- Carries the coil of a small solenoid valve and brings its two ends out to terminals.
- Datum: its lower end on the valve's axis, x toward the electronics, mm.
- Inside: a steel sleeve 11.6 across. Outside: a steel block with a 23.5 bore.
- The block's roof is at z 40.8. A wave washer 12.2 to 18 across, 0.8 high when fitted, presses down there with about 25 N.
- Coil: 4,600 turns of 0.15 wire, 145 mm² of winding section, at most 22 across. Up to 1.7 W.
- The block has a slot 7 wide toward +x and ends at x 14. A cover's wall lies from x 15.0 to 15.8, with a notch 8 wide.
- Two square pins, 0.64 × 5, must stand inside that cover, 3.6 apart. They are soldered by hand.
- The coil mustn't turn in the block.
- Dry; 3,000 a year.

The winding section sets the form. Between a 14 mm core and a 22 mm coil there are 4 mm of depth, so 145 mm² needs 36.3 mm of length. Cheeks of 2.4 and 1.3 mm bring the total to 40 mm.

Moulding in PBT with 30% glass suits 3,000 a year and stands soldering at the pins. The bore narrows from 12.2 mm at both mouths to 11.8 mm at mid-length, so a core can draw from each end. The cheeks taper on their inner faces so that the mould halves can part sideways.

The lower cheek grows a lug, 6.5 mm wide, that reaches x 16. It keys the bobbin in the block's 7 mm slot and passes the cover's wall, so both pins stand inside the cover. They press into 0.6 mm square holes, 2.5 mm deep. A slot 1 mm wide along the lug's top takes the fine coil ends below the surface.

CAD program (CadQuery, mm):

```python
"""Bobbin."""

import cadquery as cq

PIN_HOLE = 0.6
BOBBIN_D, BOBBIN_L, BOBBIN_CORE = 22.4, 40, 14
BOBBIN_BORE, BOBBIN_MOUTH, CHEEK, CHEEK_RIM, FOOT_CHEEK = 11.8, 12.2, 1.3, 1.1, 2.4  # bore and cheeks with their draft
LUG_X, LUG_W, WIRE_SLOT = 16, 6.5, 1  # the lug keys the bobbin and reaches through the cover's wall, so that its pins stand inside
COIL_PIN_IN = 2.5
COIL_PIN_Y = 1.8

COIL_PINS = [(LUG_X - COIL_PIN_IN, j * COIL_PIN_Y, FOOT_CHEEK / 2) for j in (-1, 1)]

foot = [(BOBBIN_BORE / 2, BOBBIN_L / 2), (BOBBIN_MOUTH / 2, 0), (BOBBIN_D / 2, 0), (BOBBIN_D / 2, FOOT_CHEEK - CHEEK + CHEEK_RIM), (BOBBIN_CORE / 2, FOOT_CHEEK)]
head = [(BOBBIN_CORE / 2, BOBBIN_L - CHEEK), (BOBBIN_D / 2, BOBBIN_L - CHEEK_RIM), (BOBBIN_D / 2, BOBBIN_L), (BOBBIN_MOUTH / 2, BOBBIN_L)]
along = (False, True, False)

lug = cq.Workplane("XY", origin=(BOBBIN_CORE / 2, 0, 0)).box(
    LUG_X - BOBBIN_CORE / 2, LUG_W, foot[3][1], centered=along
)
wire_slot = cq.Workplane("XY", origin=(BOBBIN_CORE / 2, 0, FOOT_CHEEK - WIRE_SLOT)).box(
    LUG_X - BOBBIN_CORE / 2, WIRE_SLOT, WIRE_SLOT, centered=along
)
pin_holes = cq.Workplane("XY").pushPoints(COIL_PINS).box(
    COIL_PIN_IN, PIN_HOLE, PIN_HOLE, centered=(False, True, True)
)

bobbin = (
    cq.Workplane("XZ")
    .polyline(foot + head)
    .close()
    .revolve(360, (0, 0, 0), (0, 1, 0))
    .union(lug)
    .cut(wire_slot)
    .cut(pin_holes)
)

result = bobbin
```
